This part is the upper half of the clamp that holds a drone's motor mount on its arm. The arm is a carbon tube, 30 mm outside with a 1 mm wall.

Datum: the motor's axis, and the mount's split face, which lies on the tube's centreline. The tube ends 44 mm inboard of the motor axis, and the mount's cradle runs back to 90 mm. Four M3 threads in the mount lie 47 and 83 mm inboard, 21.5 mm to each side. A dowel in the mount already fixes the tube's angle.

Thrust of up to 110 N acts on the motor axis and tries to tip the mount on the tube. The motor's bell, 35 mm in radius, spins from 6 mm above the split face upward, and nothing may touch it. The folded propeller lies over the arm, so stay below 35 mm. The clamp works outdoors in dew. Yearly need: 120.

The thrust acts 67 mm from the clamp's middle, so the clamp holds 110 x 67 = 7.4 N m. A thin carbon tube takes that only if the pressure is spread. The cradle is therefore 30.1 mm in diameter and follows the tube to its end.

I mill the cap from 6061. The cradle and the holes come from the split face, and the ribbed back from a second set-up. The cradle ends in a 5 mm radius left by the cutter, which starts just where the tube stops. Bare aluminium corrodes against carbon wherever dew wets both, so after milling the cap is anodised black and sealed all over, cradle included.

The cap begins 1 mm above the split face, so the screws pinch the tube before metal meets metal. Its flange is 5 mm thick and 50 mm wide, with room for the screw heads beside the 36 mm wide back. Seven grooves, 4 mm wide and 3 mm deep, take out mass and leave 1.95 mm over the tube.

The front face stands 36.5 mm from the motor axis, 1.5 mm clear of the bell.

The part in CadQuery (millimetres):

```python
"""Clamp cap."""

import cadquery as cq

CLEAR = {3: 3.4, 4: 4.5, 5: 5.3, 6: 6.4}  # clearance holes for metric screws
CLAMP_BACK, CLAMP_HALF, CLAMP_CORNER, TUBE_END, CRADLE_D, CRADLE_BLEND = -90, 25, 3, -44, 30.1, 5
CAP_SCREWS = [(x, y) for x in (-83, -47) for y in (-21.5, 21.5)]
CAP_FRONT, CAP_GAP, CAP_FLANGE, CAP_HALF, CAP_TOP, CAP_ROUND = -36.5, 1, 6, 18, 20, 12
CAP_GROOVE, CAP_GROOVE_Z, CAP_GROOVES_X = 4, 17, range(-84, -41, 7)


def cradle():
    """The room for the 30 mm arm tube in mount and cap; it ends in the cutter's radius."""
    return (
        cq.Workplane("YZ", origin=(CLAMP_BACK, 0, 0))
        .circle(CRADLE_D / 2)
        .extrude(TUBE_END + CRADLE_BLEND - CLAMP_BACK)
        .faces(">X")
        .edges()
        .fillet(CRADLE_BLEND)
    )


flange = (
    cq.Workplane("XY", origin=((CLAMP_BACK + CAP_FRONT) / 2, 0, CAP_GAP))
    .rect(CAP_FRONT - CLAMP_BACK, 2 * CLAMP_HALF)
    .extrude(CAP_FLANGE - CAP_GAP)
    .edges("|Z")
    .fillet(CLAMP_CORNER)
    .faces(">Z")
    .workplane(origin=(0, 0, 0))
    .pushPoints(CAP_SCREWS)
    .hole(CLEAR[3])
)

saddle = (
    cq.Workplane("YZ", origin=(CLAMP_BACK, 0, (CAP_FLANGE + CAP_TOP) / 2))
    .rect(2 * CAP_HALF, CAP_TOP - CAP_FLANGE)
    .extrude(CAP_FRONT - CLAMP_BACK)
    .edges("|X and >Z")
    .fillet(CAP_ROUND)
)

grooves = (
    cq.Workplane("XY", origin=(0, 0, CAP_GROOVE_Z))
    .pushPoints([(x, 0) for x in CAP_GROOVES_X])
    .rect(CAP_GROOVE, 2 * CAP_HALF)
    .extrude(CAP_TOP - CAP_GROOVE_Z)
)

result = flange.union(saddle).cut(cradle()).cut(grooves)
```
